Molten glue leaves a barrel and has to reach a dispensing valve lower down and further forward without cooling. This block carries both the glue and the valve. It runs at up to 200 °C and 7 bar; 300 a year.

Datum: the glue outlet on the barrel's flat underside, 7 mm across. Round it are 4.5 mm screw holes at ±11.5 mm both ways, and 3 mm dowel holes 14 mm ahead and behind.

The valve is 35 mm wide. Its flat back is 32 mm ahead of the datum and its foot 97 mm below. At 81.5 mm below are its 4.2 mm glue port and screws at ±11.5 mm, M4, reaching 11.5 mm in. Its 3 mm dowel holes are at x -11.5 mm, 73 mm below, and x 11.5 mm, 51 mm below.

It must also hold a cartridge heater (6 x 30 mm, 80 W), an M4 thermocouple, a thermal cut-out with M3 screws 24 mm apart, and an earth wire. The channel must be cleanable. Both glue joints use O-rings of 1.5 mm cord.

One solid piece of aluminium spreads the heat evenly and has no joints between barrel and valve. Milled to 35 x 50 x 97 mm and drilled, it weighs 0.44 kg, so 80 W needs at least 0.44 x 900 x 175 / 80 = 870 s to heat it, about 14 minutes.

The glue way is a 7 mm bore straight down through the block. At the bottom an M8 x 1 thread takes a plug; with the plug out, a rod cleans the whole length. A 4.2 mm bore leads forward to the valve. Recesses 1.15 mm deep at both joints squeeze the 1.5 mm O-rings.

The heater's reamed 6.02 mm hole crosses 11 mm behind the channel, level with the valve's port. It leaves 4.5 mm of metal to the glue. A set screw from the back holds the heater. Thermocouple, cut-out and earth have threads in the side and back.

Two 3 mm dowels on top and two at the front put the valve back in place after cleaning.

CAD program (FreeCAD, mm):

```python
"""Heater block. The datum, the middle of the barrel's glue outlet, is at x = 0, y = 0, z = -1; x runs to the right, y to the back and z up."""

import math
import FreeCAD as App
import Part
from FreeCAD import Vector

UP, DOWN, LEFT = Vector(0, 0, 1), Vector(0, 0, -1), Vector(-1, 0, 0)
FRONT, BACK = Vector(0, -1, 0), Vector(0, 1, 0)


def pair(half, middle=0):
    return (middle - half, middle + half)


def spots(way, x, y, z):
    """A place at each x, y and z given, on a face that looks the way named."""
    xs, ys, zs = [v if isinstance(v, (tuple, list)) else [v] for v in (x, y, z)]
    return [(Vector(a, b, c), way) for a in xs for b in ys for c in zs]


def stand(point, way):
    return (Vector(*point), way)


PITCH = {3: 0.5, 4: 0.7, 5: 0.8, 6: 1, 8: 1.25, 10: 1.5}  # ISO 261, coarse
PRESS = 0.02
PIN_SPARE = 1.5
VALVE_PIN = (3, 10, 4.5)
ADAPTER_Z = (-1, 34)
GLUE_WAY = 7
BLOCK_BACK = 18
HEATER_D = 6.02
VALVE_W = 35
VALVE_D = 28
VALVE_Y = -46
VALVE_Z = -98
PORT_Z = 15.5
VALVE_SCREW_X = 11.5
SEAL_DEEP = 1.15  # seat of a 1.5 mm face seal
front, top = VALVE_Y + VALVE_D / 2, ADAPTER_Z[0]
BLOCK_TOP_HOLES = spots(UP, pair(11.5), pair(11.5), top)
HEATER = stand((-VALVE_W / 2, 11, VALVE_Z + PORT_Z), LEFT)
HEATER_SET = spots(BACK, 0, BLOCK_BACK, VALVE_Z + PORT_Z)
BLOCK_PROBE = stand((-VALVE_W / 2, 11, VALVE_Z + 28), LEFT)
BLOCK_EARTH = stand((0, BLOCK_BACK, -68), BACK)
CUT_OUT_HOLES = spots(BACK, 0, BLOCK_BACK, pair(12, -42))
VALVE_HOLES = spots(FRONT, pair(VALVE_SCREW_X), front, VALVE_Z + PORT_Z)
CLEANING_PORT = stand((0, 0, VALVE_Z), DOWN)
GLUE_PORT = stand((0, front, VALVE_Z + PORT_Z), FRONT)
BLOCK_PINS = spots(UP, 0, pair(14), top)
VALVE_PINS = [stand((x, front, VALVE_Z + z), FRONT) for x, z in zip(pair(VALVE_SCREW_X), (24, 46))]


def slab(x, y, z):
    """A block between two values of each coordinate."""
    return Part.makeBox(x[1] - x[0], y[1] - y[0], z[1] - z[0], Vector(x[0], y[0], z[0]))


def bored(places, d, depth):
    """Holes with a flat floor, or right through, into the face."""
    return [Part.makeCylinder(d / 2, depth, point, way * -1) for point, way in places]


def drilled(places, d, depth):
    """Blind holes that end in the drill's point."""
    tip = d / 2 / math.tan(math.radians(59))
    return [
        Part.makeCylinder(d / 2, depth, point, way * -1).fuse(
            Part.makeCone(d / 2, 0, tip, point - way * depth, way * -1))
        for point, way in places
    ]


def tapped(places, d, depth):
    """Blind threads, drilled three pitches deeper."""
    return drilled(places, round(d - PITCH[d], 1), depth + 3 * PITCH[d]) + bored(places, d, depth)


def pressed(places, pin):
    """Blind reamed holes that grip these dowels."""
    d, length, out = pin
    return drilled(places, d - PRESS, length - out + PIN_SPARE)


block = slab(pair(VALVE_W / 2), (front, BLOCK_BACK), (VALVE_Z, top))
holes = [
    *bored([stand((0, 0, top), UP)], GLUE_WAY, top - VALVE_Z),
    *bored([stand((0, 0, top), UP)], 12, SEAL_DEEP),
    *bored([CLEANING_PORT], 8, 10),  # M8 x 1 for a DIN 908 plug
    *bored([GLUE_PORT], 4.2, -front),
    *bored([GLUE_PORT], 9, SEAL_DEEP),
    *tapped(BLOCK_TOP_HOLES, 4, 9),
    *tapped(VALVE_HOLES, 4, 13),
    *bored([HEATER], HEATER_D, VALVE_W),
    *bored(HEATER_SET, 4, BLOCK_BACK - HEATER[0].y),
    *pressed(BLOCK_PINS + VALVE_PINS, VALVE_PIN),
    *tapped([BLOCK_PROBE], 4, 8),
    *tapped([BLOCK_EARTH], 4, 9),
    *tapped(CUT_OUT_HOLES, 3, 7),
]
for hole in holes:
    block = block.cut(hole)

result = block.removeSplitter()
Part.show(result)
```
